- The folding tip of a drone's wing needs one member to carry its lift inboard. It lies between two thin plastic skins.
- Datum: x outboard from the aircraft's centreline. The spar's line is swept 24° aft.
- Root: a nylon end rib has a socket 2.2 mm wide, from x = 1031.8 to 1058.
- A 3 mm plywood rib crosses from x = 1150 to 1153 and is lowered on from above. Its slot, open below, leaves a bridge 5 mm deep over the spar.
- The skins are about 26 mm apart at x = 1032, 21 at 1150 and 13 at 1270. Each needs 1 mm of elastic glue.
- Load: 47 N of lift at 2 g, which makes 9 N m at the root.
- The same piece must serve the left and the right tip; 120 a year.

A flat web is enough. At the root 9 N m on a section of 2 x 24 mm makes about 47 MPa, a tenth of what 7075-T6 bears, and 2 mm fits the socket with 0.2 mm of play. Plywood that thin would be near its limit.

I laser-cut it from sheet. The piece is about 260 mm long and tapers with the skins, 1 mm inside each. Small pads on both edges reach the skins and hold the glue at that thickness; without them the skin would settle unevenly. It stops at x = 1270, beyond which the tip is too shallow for a useful web.

A notch 5 mm deep in the upper edge takes the crossing rib. Two windows inboard of it save weight behind 7 mm rims. Outboard such rims would leave a slot under 6 mm high, so the web stays solid. Being flat, the piece turns over for the other tip.

The part in CadQuery (millimetres):

```python
"""Tip spar, drawn flat: x runs outboard along the swept line from the wing spar's bend, which lies at x = 582 of the brief; y is the height, and z runs through the thickness."""

import math
import cadquery as cq

HALF_SPAN = 1410
FOLD_X = 517  # the wings fold here
WALL = 0.9  # skins as formed from 1 mm sheet; the wings' come up to 0.2 thicker from 1.2 mm
BOND = 0.15  # glue line of printed strips, frames and ledges
BEAD, PAD_L, PAD_PLAY = 1, 12, 0.05  # elastic glue between skins and frame; the length and play of the pads that keep it so thick
LEADING_Y = [(0, -377), (40, -363), (80, -335), (120, -302), (160, -268), (200, -243), (250, -219), (350, -174), (517, -99), (800, 27), (1100, 161), (1410, 300)]
LEADING_Z = [(0, 238), (200, 239), (350, 237), (517, 233), (800, 226), (1000, 222), (1120, 221), (1220, 224), (1320, 230), (1410, 236)]
ROOT_TRAILING = (240, 120)
FOLD_TRAILING = (FOLD_X, 247)
KINK = (1151, 421)
RAKE = (1342, 375)
TIP = (HALF_SPAN, 300)
TRAILING_Z = [(0, 235), (120, 235), (240, 235), (350, 237), (517, 240), (800, 246), (1013, 249), (1151, 250), (1342, 247), (1410, 237)]
HALF_THICKNESS = [(0, 26), (150, 24), (350, 22), (517, 21), (800, 17), (1000, 14), (1151, 11), (1280, 6), (1360, 2), (1410, 0)]
CAMBER = 0.16  # of the half thickness, reflexed behind REFLEX of the chord
REFLEX = 0.8
PLY = 3
SLOT_PLAY = 0.2
MAIN_Y = -16
WEB_T = 2
NOTCH = 5  # the ribs' bridges lie this deep in the spars
WING_RIBS_X = (FOLD_X + 8, 690, 850, 925, 1150)
SPAR_BEND_X = 582
SPAR_SWEEP = 24
TIP_SPAR_X = (1032, 1270)
SPAR_SOCKET = 26


def fair(table):
    """A batten through a table of offsets, mirrored about the middle: a natural cubic spline."""
    table = [(-a, b) for a, b in table[:0:-1]] + table
    a, b = zip(*table)
    h = [q - p for p, q in zip(a, a[1:])]
    lean, load = [0], [0]
    for i in range(1, len(h)):
        pivot = 2 * (h[i - 1] + h[i]) - h[i - 1] * lean[-1]
        load.append((6 * ((b[i + 1] - b[i]) / h[i] - (b[i] - b[i - 1]) / h[i - 1]) - h[i - 1] * load[-1]) / pivot)
        lean.append(h[i] / pivot)
    bend = [0] * len(a)
    for i in range(len(h) - 1, 0, -1):
        bend[i] = load[i] - lean[i] * bend[i + 1]

    def value(v):
        i = min(max(sum(p <= v for p in a) - 1, 0), len(h) - 1)
        t = (v - a[i]) / h[i]
        return (1 - t) * b[i] + t * b[i + 1] + h[i] ** 2 / 6 * (((1 - t) ** 3 - 1 + t) * bend[i] + (t**3 - t) * bend[i + 1])

    return value


leading_y, leading_z, trailing_z, half_thickness = (fair(t) for t in (LEADING_Y, LEADING_Z, TRAILING_Z, HALF_THICKNESS))


def blend(a, b, radius):
    """The larger of a and b, with the corner rounded."""
    return max(a, b) + max(radius - abs(a - b), 0) ** 3 / (6 * radius**2)


def line_at(p, q, x):
    return p[1] + (q[1] - p[1]) * (x - p[0]) / (q[0] - p[0])


def trailing_y(x):
    """The trailing edge with its kinks eased: the sections are laid out to it."""
    y = blend(ROOT_TRAILING[1], line_at(ROOT_TRAILING, FOLD_TRAILING, x), 25)
    y = -blend(-y, -line_at(FOLD_TRAILING, KINK, x), 12)
    y = -blend(-y, -line_at(KINK, RAKE, x), 45)
    return -blend(-y, -line_at(RAKE, TIP, x) - 8, 25)


def nose_y(x):
    return leading_y(x) + WALL


def inside_z(x, y, side):
    """Height of the inner face of the wing's upper (1) or lower (-1) skin."""
    s = max(y - nose_y(x), 0) / (trailing_y(x) - nose_y(x))
    t, ahead = max(half_thickness(x), 0), max(1 - s, 0)
    middle = leading_z(x) + (trailing_z(x) - leading_z(x)) * s
    middle += CAMBER * t * 9.5 * s * ahead * (REFLEX - s)
    return middle + side * (2.85 * t * math.sqrt(s) * ahead**1.25 * (1 - (0.08 if side > 0 else 0.3) * math.exp(-s / 0.1)) + BOND * (0.3 + min(s, 1)))


def spaced(a, b, steps):
    return [a + (b - a) * k / steps for k in range(steps + 1)]


COS, SIN = math.cos(math.radians(SPAR_SWEEP)), math.sin(math.radians(SPAR_SWEEP))


def along(x):
    """Distance along the swept spar from the bend."""
    return (x - SPAR_BEND_X) / COS


def faces_at(v):
    """The spar's two faces at a station."""
    return [(SPAR_BEND_X + v * COS - s * SIN, MAIN_Y + v * SIN + s * COS) for s in (-WEB_T / 2, WEB_T / 2)]


def low(v, gap=BEAD):
    """Lowest that the spar may reach at a station, a gap short of the skin."""
    return max(inside_z(x, y, -1) for x, y in faces_at(v)) + gap


def high(v, gap=BEAD):
    """Highest that the spar may reach at a station, a gap short of the skin."""
    return min(inside_z(x, y, 1) for x, y in faces_at(v)) - gap


def web(stations, low, high):
    """The plate between two lines of the skins."""
    under, over = ([(v, f(v)) for v in stations] for f in (low, high))
    return (
        cq.Workplane("XY")
        .spline(under, parameters=stations)
        .lineTo(*over[-1])
        .spline(over, parameters=stations)
        .moveTo(*over[0])
        .lineTo(*under[0])
        .wire()
        .extrude(WEB_T)
    )


def pad(edge, side, v, length=PAD_L):
    """A tooth on the upper (1) or lower (-1) edge of a web; the skin seats on it."""
    seat = lambda a: edge(a, PAD_PLAY)
    return web(spaced(v - length / 2, v + length / 2, 3), *(lambda a: seat(a) - side * 4, seat)[::side])


def lightening(a, b, rim):
    corners = [(a, low(a) + rim), (b, low(b) + rim), (b, high(b) - rim), (a, high(a) - rim)]
    radius = min(7, 0.42 * min(high(v) - low(v) - 2 * rim for v in (a, b)))
    return cq.Workplane("XY").polyline(corners).close().extrude(WEB_T).edges("|Z").fillet(radius)


result = web(spaced(*map(along, TIP_SPAR_X), 12), low, high)

for x in (1090, 1190, 1255):
    for edge, side in ((low, -1), (high, 1)):
        result = result.union(pad(edge, side, along(x)))

# Notch for the rib that crosses the swept spar, and the windows inboard of it
rib_x = WING_RIBS_X[-1]
notch_x = along(rib_x + PLY / 2)
notch_width = (WEB_T * SIN + PLY) / COS + SLOT_PLAY
bridge_z = round(high(notch_x) - NOTCH, 1)
result = result.cut(
    cq.Workplane("XY", origin=(notch_x, bridge_z, 0)).box(notch_width, 300 - bridge_z, WEB_T, centered=(True, False, False))
)

cuts = spaced(along(TIP_SPAR_X[0] + SPAR_SOCKET - 10) + 14, along(rib_x) - 10, 2)
for a, b in zip(cuts, cuts[1:]):
    result = result.cut(lightening(a + 4, b - 4, 7))
```
